Eighteen load cords, 7 to 9 mm thick, leave the back of a rack power unit, and each must be tied down so that a 60 N tug straight back doesn't reach its plug. In mm from the rear wall's bottom centre, the plugs sit in two rows at heights 22 and 60, in columns at x −174 and every 32 from −134 to 90; they fill the wall from x −193 to 104 and need 50 clear behind it. The wall offers M4 threads at (−210, 27) and (117, 27), and the rack's door allows 100 behind the wall. The air is dry, and 3,000 a year are wanted.

One shelf between the two rows can serve both, with the upper cords tied on top and the lower ones beneath. It lies 40 to 42 mm up and starts 55 mm behind the wall, clear of the plugs, and ends at 77 mm.

Two arms 20 mm wide carry it, outside the outermost plugs, and fold down into feet on the wall. A tug near one end loads mostly that foot. Taking all 60 N there from a 9 mm cord on top, 19.5 mm above the screw, gives 1,170 N·mm. The foot's section through its 4.5 mm hole is 15.5 × 2 mm, so 1,170 / 10.33 = 113 MPa, which mild steel bears.

The rear edge is folded down 9 mm to stiffen the 307 mm between the arms; the lower cords must dip 7 mm to pass under it. Each column has two slots, 3 × 6 mm, with 9 mm between them for the cord, and each takes two 2.5 mm ties side by side. It is punched and folded from 2 mm DC01 and powder coated.

The part in CadQuery (millimetres):

```python
"""Cord bracket.

x and z are measured from the rear wall's bottom centre, as in the brief.
The wall's outer face lies at y = 317 (DEPTH), and y grows away from it.
"""

import cadquery as cq

DEPTH = 317
OUTLET_PITCH = 32
C19_X = -174
C13_X = [-134 + OUTLET_PITCH * i for i in range(8)]
OUTLETS_X = [C19_X, *C13_X]
BRACKET_X, BRACKET_Y, BRACKET_Z, BRACKET_T = (-220, 127), (372, 394), 42, 2
ARM_W, FOOT_H, BRACKET_FLANGE, BRACKET_HOLE = 20, 22, 9, 4.5
BRACKET_SCREWS = [(BRACKET_X[0] + ARM_W / 2, 27), (BRACKET_X[1] - ARM_W / 2, 27)]
CORD_SLOT, CORD_SLOTS = (3, 6), [(x + dx, 379) for x in OUTLETS_X for dx in (-6, 6)]

t, (x0, x1), (y0, y1) = BRACKET_T, BRACKET_X, BRACKET_Y
top, foot, flange = BRACKET_Z - t, DEPTH + t, y1 - t  # inner faces of the sheet

# Folded sheet, full width
bracket = (
    cq.Workplane("YZ")
    .workplane(offset=x0)
    .polyline([
        (DEPTH, BRACKET_Z - FOOT_H),
        (DEPTH, BRACKET_Z),
        (y1, BRACKET_Z),
        (y1, BRACKET_Z - BRACKET_FLANGE),
        (flange, BRACKET_Z - BRACKET_FLANGE),
        (flange, top),
        (foot, top),
        (foot, BRACKET_Z - FOOT_H),
    ])
    .close()
    .extrude(x1 - x0)
)
bracket = bracket.edges("|X and >Z").fillet(2 * t)
bracket = bracket.edges("|X").filter(lambda e: abs(e.Center().z - top) < 1e-4).fillet(t)

# Opening between the two arms
opening = cq.Workplane("XY", origin=(x0 + ARM_W, DEPTH, 0)).box(
    x1 - x0 - 2 * ARM_W, y0 - DEPTH, BRACKET_Z, centered=False
)

# Cord slots and screw holes
slots = (
    cq.Workplane("XY", origin=(0, 0, top))
    .pushPoints(CORD_SLOTS)
    .rect(*CORD_SLOT)
    .extrude(t)
)
holes = (
    cq.Workplane("XZ", origin=(0, DEPTH, 0))
    .pushPoints(BRACKET_SCREWS)
    .circle(BRACKET_HOLE / 2)
    .extrude(-t)
)

result = bracket.cut(opening).cut(slots).cut(holes)
```
